- A closed housing that keeps water out of an aircraft's float where a landing wheel stands in it. Datum: the middle of the hole in the float's flat sole, z up.
- Hole in the sole: 167 × 307 mm, with rounded corners.
- Wheel: 280 mm diameter, 126 wide, its axle 60 below the datum, rising 43 on a full landing: 30 in its strut, and 13 as the beam that carries the strut bends. Its fork is 148 wide and reaches 110 above the datum, 153 on landing. The beam lies 354 above the datum, and its bend leans strut and fork by 1.2°, foot outward.
- The strut goes in from below through the roof; its flange is 116 mm across the craft and 70 along. A rubber diaphragm, 158 × 180 mm and 2 thick, later closes that way from beneath.
- A boot round the tyre hangs on two 4.2 mm tapping screws, 170 ahead of and behind the datum, with its seats 82 below it. Inside the boot an oval of 214 × 690 mm is free.
- Space above the sole: 200 mm, later filled with poured foam.
- Load: 2 kPa of water, and the boot. 4 a year.

Four a year will not pay for a mould, and the shape joins a deep box, a flange and two long bosses. I print it in one piece in PA12, which stands up to water. Walls and roof are 2.5 mm; the foam outside backs them against 2 kPa.

The inside is 170 × 300 mm. That leaves 11 mm each side of the upright fork and 11 mm at each end of the risen tyre. On a full landing the lean of 1.2° carries the fork 8 mm outward at the sole, which leaves 3 mm; an inside of 160 mm would put the fork 2 mm into the wall. Outside, the well is 175 mm wide and doesn't pass a hole of 167, so I ask the float's designer to make the hole in the sole 177 × 307 mm.

The roof's underside is at 157.5 mm, 4.5 above the risen fork. The diaphragm takes 2 of that and the fork's lean 1.5, so 1 mm is left.

The way through the roof is 128 × 150 mm, so the strut's flange passes. Round it enough roof remains to glue the diaphragm to.

A flange laps under the sole for the bond, 14 mm at the ends and 9 mm at the sides, where its width of 195 mm clears the boot. Two 16 mm bosses reach down 82 mm to the boot, with 3.3 mm holes for the tapping screws, so the boot comes off to free the axle.

The model, in CadQuery:

```python
"""Wheel well. Its flange laps under the sponson's sole, and carries the boot on two bosses."""

import cadquery as cq

BOND = 0.1
SPONSON = [
    (280, 700, 280, 1400, 20, 1120),
    (450, 765, 450, 1270, 90, 1060),
    (560, 805, 570, 1165, 170, 1050),
    (640, 815, 680, 1100, 250, 1070),
    (700, 803, 800, 1066, 285, 1110),
    (745, 782, 960, 1055, 270, 1190),
    (775, 762, 1100, 1030, 245, 1250),
    (800, 742, 1180, 955, 240, 1270),
    (820, 718, 1196, 870, 245, 1270),
    (845, 682, 1168, 750, 280, 1230),
    (884, 592, 1104, 592, 390, 1110),
]
SPONSON_HEEL = [(3, 2, 4), (5, 5, 8), (6, 9, 14)]  # the leg rounds off into its sole: drop, and how far in across and along
SOLE_Z, BOOT_DEPTH, BOOT_WALL, BOOT_GAP = SPONSON[-1][1] - SPONSON_HEEL[-1][0], 84, 3, 1
BOOT_Z, BOSS_Y, BOSS_D = SOLE_Z - BOOT_GAP - BOOT_DEPTH, 170, 16  # the boot unscrews from two bosses of the well to free the axle
WELL, WELL_WALL, WELL_TOP = (170, 300, 40), 2.5, 746  # closed wheel well; on a full landing the fork leans 8 mm outward in it
WELL_FLANGE = (195, 335, 57.5)  # clears the boot
OLEO_WAY = (128, 150, 30)


def rounded_block(width, length, radius, bottom, top):
    """An upright block with rounded corners, centred on the z axis."""
    return (
        cq.Workplane("XY", origin=(0, 0, bottom))
        .box(width, length, top - bottom, centered=(True, True, False))
        .edges("|Z")
        .fillet(radius)
    )


height = WELL_TOP - SOLE_Z
boss_points = [(0, -BOSS_Y), (0, BOSS_Y)]

flange = rounded_block(*WELL_FLANGE, -BOND - WELL_WALL, -BOND).union(
    rounded_block(2 * BOSS_D + 20, 2 * BOSS_Y + BOSS_D + 8, 10, -BOND - WELL_WALL, -BOND)
)
shell = rounded_block(*(size + grow * WELL_WALL for size, grow in zip(WELL, (2, 2, 1))), -WELL_WALL, height)
bosses = (
    cq.Workplane("XY", origin=(0, 0, BOOT_Z + BOOT_WALL - SOLE_Z))
    .pushPoints(boss_points)
    .circle(BOSS_D / 2)
    .extrude(SOLE_Z - BOOT_Z - BOOT_WALL - 1)
    .pushPoints(boss_points)
    .circle(1.65)
    .cutBlind(20)
)

well = (
    flange.union(shell)
    .union(bosses)
    .cut(rounded_block(*WELL, -WELL_TOP, height - WELL_WALL))
    .cut(rounded_block(*OLEO_WAY, 0, WELL_TOP))
)

result = well
```
